Rear member of the welded ring that carries a simulator's deck on its motion legs.

All distances are from the beam's middle:
- Below, a 12 mm steel plate supports it on each side from 363 to 583 mm, and is welded to it.
- Above, the deck frame lies 80 mm higher than these plates. Two M12 bolts pass upright at ±220 mm, each in a welded steel sleeve of 20 mm outside diameter, and each carries up to 2.5 kN.
- The deck's side ribs rest on the beam and run out to 938 mm. A driver steps up there, so allow 1 kN near each end.
- Two level members of the ring meet its front face at 60°, at ±589 mm, and are welded to it.
- It moves with the platform, so weight counts. Indoors, painted.
- Three a year.

The beam has to be 80 mm high, light, and easy to weld. Mild steel box tube of 60 × 80 × 3 mm is all of these, and needs only sawing and drilling.

Two places load it most. Each bolt lies 143 mm inside its support, so 2.5 kN gives 358 N·m. With 20 mm lost from both flanges, that is 27 MPa. Outside the plates, the beam's upper side reaches 913 mm from its middle to hold up the deck's ribs. A 1 kN step at the ribs' end acts on 355 mm and gives 20 MPa.

The 20 mm holes pass through both flanges to take the sleeves, so that the bolts clamp on steel and do not crush the tube. The ends are sawn at 24°, with the upper side longer.

The part in build123d (millimetres):

```python
"""Rear beam."""

import math
from build123d import *

BEAM_W, BEAM_H, BEAM_WALL = 60, 80, 3
REAR_BEAM_HALF, REAR_BEAM_BEVEL = 895, 24
SPINE_X = 220
BEAM_SLEEVE = (20, 14)
BEAM = (BEAM_W, BEAM_H, BEAM_WALL)
REAR_BEAM_CUT = dict(start=-REAR_BEAM_HALF, end=REAR_BEAM_HALF, bevels=(-REAR_BEAM_BEVEL, REAR_BEAM_BEVEL))


def box_tube(width, height, wall, start, end, mitres=(0, 0), bevels=(0, 0)):
    """A length of box tube along X, with its ends sawn at an angle about Z (mitres) or Y (bevels)."""
    with BuildPart() as tube:
        with BuildSketch(Plane.YZ.offset(start - 2 * height)):
            RectangleRounded(width, height, 2 * wall)
            RectangleRounded(width - 2 * wall, height - 2 * wall, wall, mode=Mode.SUBTRACT)
        extrude(amount=end - start + 4 * height)
        for x, mitre, bevel, keep in zip((start, end), mitres, bevels, (Keep.TOP, Keep.BOTTOM)):
            split(bisect_by=Plane((x, 0, 0), z_dir=(1, -math.tan(math.radians(mitre)), -math.tan(math.radians(bevel)))), keep=keep)
    return tube.part


with BuildPart() as beam:
    add(box_tube(*BEAM, **REAR_BEAM_CUT))
    with GridLocations(2 * SPINE_X, 0, 2, 1):
        Hole(BEAM_SLEEVE[0] / 2)

result = beam.part
```
